A hand wheel climbs and descends this upright post at the heel of a block plane to set the depth of cut. Heights count from the top of the iron boss that holds it, which is tapped M7 × 1 to a depth of 7.5 mm in a hole 9 mm deep. The wheel has the same thread, and its hub works between 5.4 and 23.2 mm above the boss. A sloping lever passes overhead, 24.4 mm up at its lowest. A fork loads the wheel's rim with 62 N, 10 mm off the post's axis. The post must not turn with the wheel. Sawdust and damp reach it. One goes in each of 20,000 planes a year.

One thread serves both ends, so the piece is plain M7 × 1 from end to end. I cut it from C10C wire, roll the thread and zinc plate it; no metal is turned away, and the rolled flanks are smooth for the wheel.

It is 30 mm long. Six millimetres go into the boss, 1.5 mm short of the tapped depth, so it doesn't jam on the last thread; thread locker keeps it from turning. The other 24 mm cover the hub's whole travel and pass under the lever.

The fork's 62 N at 10 mm bends it with 620 N·mm. On a 5.8 mm core that is about 33 MPa, low for this steel. Both ends have a 0.7 mm lead, so boss and wheel start easily, and the top is crowned by 0.6 mm.

The model, in OpenSCAD:

```openscad
// Stud. Its lower end is at z = 0, so the top of the boss is at z = 6.

$fn = 96;

STUD_D = 7;
STUD_L = 30;
STUD_CROWN = 0.6;
THREAD_LEAD = 0.7;
CROWN_STEPS = 12;

// The crown of the upper end, from its top out to its rim.
function crown_arc(radius, rim, top) =
    let (
        height = top - rim,
        sphere_r = (radius^2 + height^2) / (2 * height),
        sweep = asin(radius / sphere_r)
    )
    [for (i = [0 : CROWN_STEPS])
        let (a = sweep * i / CROWN_STEPS)
        [sphere_r * sin(a), top - sphere_r * (1 - cos(a))]];

r = STUD_D / 2;
end = STUD_D / 2 - THREAD_LEAD;
rim = STUD_L - STUD_CROWN;

module stud() {
    rotate_extrude()
        polygon(concat(
            crown_arc(end, rim, STUD_L),
            [
                [r, rim - THREAD_LEAD],
                [r, THREAD_LEAD],
                [end, 0],
                [0, 0]
            ]
        ));
}

stud();
```
